A hose collar is held up by a leaning square tube that stands on a vehicle's deck. I need the foot for that tube, 50 a year.

Datum is the front of two M6 threads in the deck; the second is 68 behind it. The tube is aluminium, 40 × 40, centred 34 behind the datum on the screws' line. It leans sideways at 38° to the deck.

A hopper's front wall is 80 behind the datum and must not be touched. The collar presses a foam ring against that wall, and the fitter has to set the squeeze by moving the whole stay fore and aft by at least 1.5 each way.

Hose and collar load the stay with 50 N, 310 to the side. Outdoors, with vibration.

The foot must hold a leaning tube, and slide a little before it is clamped. I cut it by laser from 8 mm 5052 aluminium, which welds to the tube.

At 38° the 40 tube leaves a print of 40 / sin 38° = 65 across. The foot is 76 wide, so there is room for a weld at both sides. It is 92 long, and its rear edge stops 2 short of the hopper.

The screws sit ahead of and behind the tube. Their holes are slots, 6.6 wide with 6 of travel, set 1 forward of the threads. The foot can move 2 away from the hopper, and toward it until it would meet the wall.

The side load bends the plate with 50 × 0.31 = 15.5 N·m. Through both slots 67 of width remains, which gives 22 MPa. The thickness also keeps the plate flat while it is welded.

The model, in CadQuery:

```python
"""Stay foot. Its slots set the squeeze of the collar's foam ring.

The datum, the front thread, is at x = 0, y = 100; +y points back to the hopper, and the foot's underside is z = 0.
"""

import cadquery as cq

HOPPER_Y = (180, 1885)
STAY_SCREW_YS = (100, 168)
CLEAR = {3: 3.4, 4: 4.5, 5: 5.5, 6: 6.6, 8: 9, 10: 11, 12: 13.5}

STAY_FOOT_T = 8

y0, y1 = STAY_SCREW_YS[0] - 14, HOPPER_Y[0] - 2

slots = (
    cq.Workplane("XY")
    .pushPoints([(0, y - 1) for y in STAY_SCREW_YS])
    .slot2D(6 + CLEAR[6], CLEAR[6], 90)
    .extrude(STAY_FOOT_T)
)

foot = (
    cq.Workplane("XY", origin=(0, y0, 0))
    .box(2 * 38, y1 - y0, STAY_FOOT_T, centered=(True, False, False))
    .edges("|Z")
    .fillet(6)
    .cut(slots)
)

result = foot
```
